Each wheel drive of a small amphibious vehicle bolts to an upright plate with an open middle. When the wheel hits a bump, the plate's two legs bend. This part stiffens one leg.

Sizes are from the wheel's axis and the plate's inner face.
- Plate: welded 6061, 15 mm thick; a leg reaches from 80 to 160 mm sideways, with about 80 mm of net width beside its upper bolt.
- Two welded cross beams, 30 mm wide, stand 130 to 160 mm sideways. Their facing sides lie 35 mm below and 105 mm above the axis.
- The gear case reaches 115 mm sideways and is lifted in from below; keep 10 mm clear of it.
- Load: 720 N·m of bending in the leg at a 3 g bump, 45 mm above the axis.
- Outdoors, wet.
- 1,600 a year.

Alone, the leg has a section modulus of 80 × 15² / 6 = 3,000 mm³, so 720 N·m gives 240 MPa. Welded 6061 yields at 115. Depth cures that better than thickness, so I stand a flat bar on edge against the plate.

A 50 × 6 bar makes a T with the leg. Its second moment is about 338,000 mm⁴, with the far edge 51 mm from the neutral axis: 720,000 × 51 / 338,000 = 109 MPa. That is just enough, and this is the figure to watch.

The bar is 140 mm long and fills the space between the two beams, so both ends can be welded and lead the moment into them. Set flush with the beams' inner sides, it stays 15 mm clear of the gear case. 6061 matches its neighbours for welding. Stock flat bar needs only two square saw cuts.

The model, in FreeCAD:

```python
"""Carrier rib. y runs up from the height of the wheel's axis; x (sideways) and z (square to the plate) start in the middle of the bar's section, 133 mm sideways of the axis and 25 mm inboard of the plate's inner face."""

import FreeCAD as App
import Part
from FreeCAD import Vector

WHEEL_R = 650
RAIL_W = 45
CROSS_TOP = 800
CARRIER_LOW = -80
CARRIER_RIB_T, CARRIER_RIB_W, CARRIER_RIB_SPAN = 6, 50, (CARRIER_LOW + RAIL_W, CROSS_TOP - WHEEL_R - RAIL_W)  # on each leg of a carrier, from the lower axle beam to the upper

low, high = CARRIER_RIB_SPAN
rib = Part.makeBox(CARRIER_RIB_T, high - low, CARRIER_RIB_W, Vector(-CARRIER_RIB_T / 2, low, -CARRIER_RIB_W / 2))

result = rib
Part.show(result)
```
